This is the front half of a two-piece piston in a 25 mm bore, clamped by a screw between the rod's shoulder (9.95 across, spigot 6.97) and the rear half. Taking that shoulder as zero, the rear half has a 17.4 mm seat with its floor 1.2 behind and its rim 0.5 ahead; a return spring, 15 outside and 15 long when fitted, seats level with the shoulder; a magnet 24 × 19 × 3 and a guide ring, 18.9 inside and 2.5 wide, must be carried ahead of the rear half's rim without being clamped. A snap-on rubber stop (17.4 inside its 0.7 lip, 18.6 above it, 2.4 high) lies on a face 7.5 ahead and passes on about 1,450 N; 5,000 a year.

The spring would cost length in front of the piston, so it sinks into a pocket 15.6 across and 8.8 deep, leaving a 1.2 mm floor on the rod's shoulder. I turn the part from 6061-T6, with rod hole and ring seat in one chucking.

An 18.8 mm carrier holds magnet and guide ring behind a 24.2 flange. The space to the rear half is 5.8 mm for 5.5 of rings, so neither is squeezed. To carry the pocket on into the rear half, the body steps down to a boss 17.2 across and 1.9 long. The seat is 1.7 deep, so only the boss's end bears.

The boss wall is the thin place, 0.8 mm. Its 41 mm² takes the 1,450 N stop load at about 35 MPa, far below yield. In front, the rubber stop snaps over an 18.4 bead into a 17.4 neck.

CAD program (build123d, mm):

```python
"""Piston front. z runs from the cushion's bead to the boss, which meets the rear half."""

from build123d import *

BORE = 25
STROKE = 5
TRAVEL = STROKE + 0.1
LEAD_IN = 0.3
SPIGOT_SIZE = 7
FRONT_WALL_Y = 8
SPRING_OD = 15
SPRING_FITTED = 15
SHOULDER_Y = FRONT_WALL_Y + SPRING_FITTED
CUSHION_H = 2.4
NECK_D, NECK_W = 17.4, 0.8
BEAD_D, HUB_H = 18.4, 1.3
PISTON_D, PISTON_FLANGE_T = BORE - 0.8, 1.2
POCKET_D, POCKET_FLOOR = SPRING_OD + 0.6, 1.2
BOSS_D, BOSS_PLAY = 17.2, 0.2  # only the boss's end bears on the rear half
MAGNET_ID = 19
MAGNET_W = 3
CARRIER_D = MAGNET_ID - 0.2
GUIDE_W = 2.5
STACK_PLAY = 0.3  # the screw never bears on the brittle magnet
FRONT_CUSHION_Y = FRONT_WALL_Y + TRAVEL + CUSHION_H
PISTON_FRONT_Y = FRONT_CUSHION_Y - HUB_H
MAGNET_Y = FRONT_CUSHION_Y + PISTON_FLANGE_T
PISTON_REAR_Y = MAGNET_Y + MAGNET_W + GUIDE_W + STACK_PLAY
SPLIT_Y = SHOULDER_Y + POCKET_FLOOR
BOSS_SEAT = SPLIT_Y - PISTON_REAR_Y
BOSS_LENGTH = BOSS_SEAT + BOSS_PLAY
CARRIER_LENGTH = SPLIT_Y - BOSS_LENGTH - MAGNET_Y
PISTON_FRONT_LENGTH = SPLIT_Y - PISTON_FRONT_Y


def section(*points, plane=Plane.XZ):
    """Half section of a round piece, from (diameter, place along the axis) points."""
    return plane * Face(Wire.make_polygon([(d / 2, z) for d, z in points]))


def band(outer, inner, start, width, plane=Plane.XZ):
    """Half section of a plain ring, step or groove."""
    return section((inner, start), (outer, start), (outer, start + width), (inner, start + width), plane=plane)


def rims(piece, *places):
    """The circular edges at the given (diameter, z) places."""
    circles = piece.edges().filter_by(GeomType.CIRCLE)
    return [e for e in circles if any(abs(2 * e.radius - d) < 1e-3 and abs(e.arc_center.Z - z) < 1e-3 for d, z in places)]


step = HUB_H + PISTON_FLANGE_T
boss = step + CARRIER_LENGTH
floor = PISTON_FRONT_LENGTH - POCKET_FLOOR
with BuildPart() as piston:
    revolve(section((0, 0), (BEAD_D, 0), (BEAD_D, HUB_H), (PISTON_D, HUB_H), (PISTON_D, step), (CARRIER_D, step), (CARRIER_D, boss),
                    (BOSS_D, boss), (BOSS_D, PISTON_FRONT_LENGTH), (0, PISTON_FRONT_LENGTH)), Axis.Z)
    revolve(band(BEAD_D, NECK_D, HUB_H, -NECK_W), Axis.Z, mode=Mode.SUBTRACT)
    revolve(band(POCKET_D, 0, 0, floor), Axis.Z, mode=Mode.SUBTRACT)
    Hole(SPIGOT_SIZE / 2)
    chamfer(rims(piston, (BEAD_D, 0), (POCKET_D, 0), (PISTON_D, HUB_H), (SPIGOT_SIZE, floor), (CARRIER_D, boss), (BOSS_D, PISTON_FRONT_LENGTH)), LEAD_IN)

result = piston.part
```
